- Right half of the bay that holds a drone's battery, carries the cargo box below and ties the legs together.
- Datum: bay centre, z = 0 at its underside, x to the nose; this half lies at y < 0.
- Battery: 6.4 kg, slides in from the rear; 162.8 mm wide, 96.8 mm high, lower edges chamfered. Two M8 x 1 spring plungers at x = -88, z = 31 and 71 lock it from the side.
- Legs: M4 bolts enter at x = ±57.5, y = -130, z = 37, on 23 mm collars that lean 19 degrees. Each pulls outward with up to 230 N in a hard landing.
- Box rail and lock: M4 screws at x = -62, 0, 62, y = -70.6 and at (86, -17), seats at z = -4. Box and goods: 11 kg at 3 g, shared with the left half.
- Battery socket inside the flank and main switch outside, both at z = 51 near the nose.
- Two leads rise from the socket through the roof at x = 96.5, in grommets: a 10 mm hole at y = -52 and a 6 mm hole at y = -40.
- Outdoors. 200 a year.

So many seats at fixed places, on a light shell, call for a moulding. I use glass-filled nylon with 2.2 mm walls. The bay parts at y = 0, so flank and leg arms draw straight out sideways; a slide from below forms the floor's underside. Five lugs along the seam take M3 screws to the other half.

The leg arms decide the strength. Each is a hollow box, 13 mm thick, that grows from about 18 mm high at the leg to 53 mm at the flank. Its foot reaches down to the flank's chamfer, so the pull runs on into the floor and doesn't bend the flank. I estimate 62 MPa at its corners, where damp nylon springs back from about 72. That is thin and needs a drop test, so the arms' roots are rounded.

Ribs and bosses under the floor, 4 mm deep, seat rail and lock. Two windows lighten the floor. The plungers screw into 13.6 mm bosses, tapped after moulding. Screws that are undone or heavily loaded get brass inserts.

The model, in CadQuery:

```python
"""Bay right."""

import math
import cadquery as cq

CLEAR = {2.5: 2.9, 3: 3.4, 4: 4.5, 5: 5.5}
INSERT_L = {3: 4, 4: 6}
DRAFT = 1
TRACK = 490
LEAN = 19
LEG_PITCH = 115
CAP_D = 28
RUNGS = (120, 320)
RUNG_COLLAR = (23, 20)
BAY_Z, BAY_L, BAY_W, BAY_H, BAY_CHAMFER, BAY_CORNER, BAY_WALL = 276, 212, 168, 102, 12, 5, 2.2
BAY_DRAFT, OUTRIGGER_T, PAD_H, SEAM_LUG = 0.85, 13, 4, (9, 4, 7)
OUTRIGGER = [(-1, BAY_CHAMFER + 0.5, 68), (10, 20, 54), (24, 23, 50), (52, 29, 45)]  # out from the wall, lower and upper edge
SEAM_SCREWS = [(x, BAY_H + 4.4) for x in (-90, 0, 70)] + [(x, -4.4) for x in (-90, 0)]
FLANK_SCREW, FLOOR_SCREW = (97, 97), (92, 67)  # blanked accessory sockets at the bay's front corners: on each flank, and under the floor
PACK_SEAM = BAY_H / 2
PLUG_AT = (-52, PACK_SEAM)
SOCKET_SCREWS = 38
SOCKET_SEAT = -72
KEY_X, KEY_Z, KEY_SCREWS, KEY_PAD, LEAD_X = 85, PACK_SEAM, 42, 3, 95
ROOF_HOLES = [(10, 96.5, PLUG_AT[0]), (6, 96.5, PLUG_AT[0] + 12)]
LATCH_X = -88
LATCH_OFF_SEAM = 20
PLUNGER_L = 13.5
LATCH_SPARE = 0.6
PLATE = (156, 162, 3)
RAIL_SCREWS = [(x, 70.6) for x in (-62, 0, 62)]
BLOCK = (29, 48, 14)
BLOCK_SCREWS = [(86, -17), (86, 17)]


def tan(degrees):
    return math.tan(math.radians(degrees))


def facing(point, normal):
    """A seat at that point, its z along the normal."""
    return cq.Plane(origin=point, normal=normal)


def inset(points, by):
    """An anticlockwise polygon with each side moved inward."""
    corners = [cq.Vector(*p) for p in points]
    inward = [cq.Vector(0, 0, 1).cross(b - a).normalized() for a, b in zip(corners, corners[1:] + corners[:1])]
    moved = [p + (m + n) * (by / (1 + m.dot(n))) for p, m, n in zip(corners, inward[-1:] + inward, inward)]
    return [(p.x, p.y) for p in moved]


def block(xs, ys, zs):
    middle = (sum(xs) / 2, sum(ys) / 2, sum(zs) / 2)
    return cq.Workplane("XY", origin=middle).box(abs(xs[1] - xs[0]), abs(ys[1] - ys[0]), abs(zs[1] - zs[0]))


def across(width):
    return -width / 2, width / 2


def holes(body, d, depth, seats):
    for seat in seats:
        body = body.cut(cq.Workplane(seat).circle(d / 2).extrude(-depth))
    return body


def insert_holes(body, m, seats):
    body = holes(body, m + 1, INSERT_L[m], seats)
    return holes(body, m + 0.4, INSERT_L[m] + 1.5, seats)


def posts(body, d, height, seats):
    """Drafted bosses, d across at their seats and wider behind them."""
    for seat in seats:
        post = cq.Solid.makeCone(d / 2, d / 2 + height * tan(DRAFT), height, seat.origin, seat.zDir * -1)
        body = body.union(cq.Workplane(obj=post))
    return body


LEGS = [
    cq.Location((0, 0, 0), (0, 0, 1), 180)
    * cq.Location((0, TRACK / 2, CAP_D / 2 - BAY_Z))
    * cq.Location((0, 0, 0), (1, 0, 0), LEAN)
    * cq.Location((x, 0, 0))
    for x in across(LEG_PITCH)
]
OUTRIGGER_SEATS = [
    cq.Plane(leg * cq.Location((0, -RUNG_COLLAR[0] / 2, RUNGS[1])) * cq.Location((0, 0, 0), (1, 0, 0), -90))
    for leg in LEGS
]
SOCKET_SEATS = [facing((LEAD_X - 1, SOCKET_SEAT, PLUG_AT[1] + z), (0, 1, 0)) for z in across(SOCKET_SCREWS)]
KEY_SEATS = [facing((KEY_X, -BAY_W / 2 - KEY_PAD, KEY_Z + z), (0, -1, 0)) for z in across(KEY_SCREWS)]
LATCH_SEATS = [
    facing((LATCH_X, -BAY_W / 2 + BAY_WALL - PLUNGER_L - LATCH_SPARE, PACK_SEAM + side * LATCH_OFF_SEAM), (0, -1, 0))
    for side in (1, -1)
]


def faceted(plan, rows, plane="XY"):
    """A solid with flat facets, through copies of a plan that are inset at each height."""
    frame = cq.Plane.named(plane)
    rings = [[frame.toWorldCoords((x, y, z)) for x, y in inset(plan, by)] for z, by in rows]
    facets = [[a[i - 1], a[i], b[i], b[i - 1]] for a, b in zip(rings, rings[1:]) for i in range(len(plan))]
    faces = [
        cq.Face.makeFromWires(cq.Wire.makePolygon(corners, close=True))
        for corners in (rings[0][::-1], *facets, rings[-1])
    ]
    return cq.Workplane(obj=cq.Solid.makeSolid(cq.Shell.makeShell(faces)))


def drafted(plan, zs, degrees=DRAFT, plane="XY"):
    """A prism that narrows upward by the draft, or widens if that is negative."""
    return faceted(plan, [(zs[0], 0), (zs[1], (zs[1] - zs[0]) * tan(degrees))], plane)


def oblong(xs, ys):
    return [(xs[0], ys[0]), (xs[1], ys[0]), (xs[1], ys[1]), (xs[0], ys[1])]


def bay_section(wall):
    """The lower chamfers, which bay and pack share."""
    half, far = BAY_W / 2, 2 * BAY_H
    section = [
        (BAY_CHAMFER - half + 10, -10),
        (half - BAY_CHAMFER - 10, -10),
        (half + 10, BAY_CHAMFER + 10),
        (half + 10, far),
        (-half - 10, far),
        (-half - 10, BAY_CHAMFER + 10),
    ]
    return cq.Workplane("YZ").polyline(inset(section, wall)).close()


def bay_body(wall=0.0):
    """The right half of the bay, drafted from the seam, or the room in it."""
    front, half = BAY_L / 2, BAY_W / 2
    rear = -BAY_L if wall else -front
    side = [
        (rear, 0),
        (front - BAY_CHAMFER, 0),
        (front, BAY_CHAMFER),
        (front, BAY_H - 2),
        (front - 2, BAY_H),
        (rear, BAY_H),
    ]
    plan = [
        (-2 * BAY_L, -half - 10),
        (front - BAY_CORNER - 10, -half - 10),
        (front + 10, BAY_CORNER - half + 10),
        (front + 10, half),
        (-2 * BAY_L, half),
    ]
    return (
        faceted(side, [(0, wall - BAY_DRAFT), (half - wall, wall)], "XZ")
        .intersect(bay_section(wall).extrude(2 * BAY_L, both=True))
        .intersect(cq.Workplane("XY").polyline(inset(plan, wall)).close().extrude(2 * BAY_H, both=True))
    )


def bay_room():
    """The room in the right half, run out through the open rear."""
    return (
        bay_body(BAY_WALL)
        .edges()
        .filter(lambda e: e.BoundingBox().ymin < -1 and e.BoundingBox().xmax > 0)
        .fillet(BAY_WALL / 2)
    )


def outrigger(seat, wall=0.0):
    """A hollow arm from the bay's side to a leg's collar, or the room in it."""
    sections = [
        cq.Workplane("XZ", origin=(seat.origin.x, wall - BAY_W / 2 - out, (low + high) / 2))
        .rect(OUTRIGGER_T - 2 * wall - 2 * out * tan(0.7), high - low - 2 * wall)
        .val()
        for out, low, high in OUTRIGGER
    ]
    arm = cq.Workplane(obj=cq.Solid.makeLoft(sections, True))
    beyond = cq.Workplane(seat).workplane(offset=-5.5 if wall else 1.6).rect(200, 200).extrude(100)
    return arm.cut(beyond)


def outrigger_room(seat):
    """The room in an arm, rounded along its length and round its outer end."""

    def rounded(edge):
        span = edge.BoundingBox()
        return span.ymin < -BAY_W / 2 and (span.ylen > 1 or span.ymin < -BAY_W / 2 - 30)

    return outrigger(seat, BAY_WALL).edges().filter(rounded).fillet(BAY_WALL / 2)


def under_bay(xs, ys, depth):
    """A rib or lug under the floor."""
    return drafted(oblong(xs, ys), (-depth, 1), -0.7)


def bay_shell():
    """What both shells have: outriggers to the legs, seats for the box's rail and lock, lugs along the seam."""
    half = BAY_W / 2
    bolts = [(x, -y) for x, y in RAIL_SCREWS] + BLOCK_SCREWS[:1]
    bolt_seats = [facing((x, y, -PAD_H), (0, 0, -1)) for x, y in bolts]
    flank_seat = facing((FLANK_SCREW[0], -half, FLANK_SCREW[1]), (0, -1, 0))
    floor_seat = facing((FLOOR_SCREW[0], -FLOOR_SCREW[1], -PAD_H), (0, 0, -1))

    bay = bay_body()
    for seat in OUTRIGGER_SEATS:
        bay = bay.union(outrigger(seat))
    roots = cq.selectors.BoxSelector((-70, -half - 0.1, BAY_CHAMFER + 1), (70, -half + 0.1, 67))
    bay = bay.edges(roots).fillet(BAY_WALL / 2)
    for seat in OUTRIGGER_SEATS:
        xs = [seat.origin.x + w for w in across(OUTRIGGER_T - 1)]
        bay = bay.union(block(xs, (1 - half, -half - 1.5), (BAY_H / 2, BAY_H - 2)))
    bay = holes(bay, RUNG_COLLAR[0], 40, [cq.Plane(leg * cq.Location((0, 0, RUNGS[1] + 20))) for leg in LEGS])

    bay = bay.union(under_bay(across(PLATE[0]), (-RAIL_SCREWS[0][1] - 1, -RAIL_SCREWS[0][1] + 1), PAD_H))
    bay = bay.union(under_bay((PLATE[0] / 2, PLATE[0] / 2 + 2), (-BLOCK[1] / 2, 0), PAD_H))
    bay = posts(bay, 8.6, PAD_H + 7, bolt_seats)
    bay = posts(bay, 7.6, PAD_H + 7, [floor_seat])
    for x, z in SEAM_SCREWS:
        xs = [x + w for w in across(SEAM_LUG[0])]
        if z < 0:
            lug = under_bay(xs, (0.12 - SEAM_LUG[1], 1), SEAM_LUG[2] / 2 - z)
        else:
            lug = drafted(oblong(xs, (BAY_H - 1, z + SEAM_LUG[2] / 2)), (0, SEAM_LUG[1]), plane="XZ")
        bay = bay.union(lug)

    bay = bay.cut(bay_room())
    for seat in OUTRIGGER_SEATS:
        bay = bay.cut(outrigger_room(seat))
    bay = bay.cut(block(across(2 * BAY_L), (0, BAY_W), across(3 * BAY_H)))

    # lightening windows
    windows = (
        cq.Workplane("XY", origin=(0, 0, -2))
        .pushPoints([(-44, -36), (34, -36)])
        .rect(62, 44)
        .extrude(6)
        .edges("|Z")
        .fillet(10)
    )
    bay = bay.cut(windows)
    bay = holes(bay, 5, INSERT_L[4] + 1, bolt_seats)
    bay = posts(bay, 7.6, 6, [facing((FLANK_SCREW[0], 7 - half, FLANK_SCREW[1]), (0, 1, 0))])
    bay = insert_holes(bay, 3, [flank_seat])
    return holes(bay, 4, PAD_H + BAY_WALL + 1, [floor_seat])


def bay_moulding():
    wall_y = -BAY_W / 2
    # seats for the plungers, the battery's socket and the key
    bay = posts(bay_shell(), 13.6, PLUNGER_L - 1, LATCH_SEATS)
    roots = cq.selectors.BoxSelector((LATCH_X - 1, wall_y - 0.01, 0), (LATCH_X + 1, wall_y + 0.01, BAY_H))
    bay = bay.edges("%CIRCLE").edges(roots).fillet(BAY_WALL / 2) if False else bay.edges(roots).fillet(BAY_WALL / 2)
    bay = posts(bay, 7.6, SOCKET_SEAT - wall_y - 1, SOCKET_SEATS)
    bay = bay.union(block((KEY_X - 15, KEY_X + 15), (wall_y - KEY_PAD, wall_y), (KEY_Z - 18, KEY_Z + 18)))
    bay = bay.cut(block((KEY_X - 13.4, KEY_X + 13.4), (wall_y - KEY_PAD, wall_y), (KEY_Z - 16.4, KEY_Z + 16.4)))
    for seat in KEY_SEATS:
        bay = bay.union(cq.Workplane(seat).circle(4).extrude(-KEY_PAD))
    bay = insert_holes(bay, 3, SOCKET_SEATS + KEY_SEATS)
    return holes(bay, 8, BAY_WALL, [facing((LEAD_X - 1, wall_y, KEY_Z), (0, -1, 0))])


bay = bay_moulding()

# What is drilled after moulding.
for seat in OUTRIGGER_SEATS:
    bay = bay.cut(cq.Workplane(seat).workplane(offset=0.5).circle(2.5).extrude(-7))
seam_seats = [facing((x, -SEAM_LUG[1] - 0.1, z), (0, -1, 0)) for x, z in SEAM_SCREWS]
bay = holes(bay, CLEAR[3], SEAM_LUG[1] + 0.2, seam_seats)
for d, x, y in ROOF_HOLES:
    bay = holes(bay, d, BAY_WALL + 1.5, [facing((x, y, BAY_H + 1), (0, 0, 1))])
bay = holes(bay, 8, PLUNGER_L + LATCH_SPARE, LATCH_SEATS)

result = bay
```
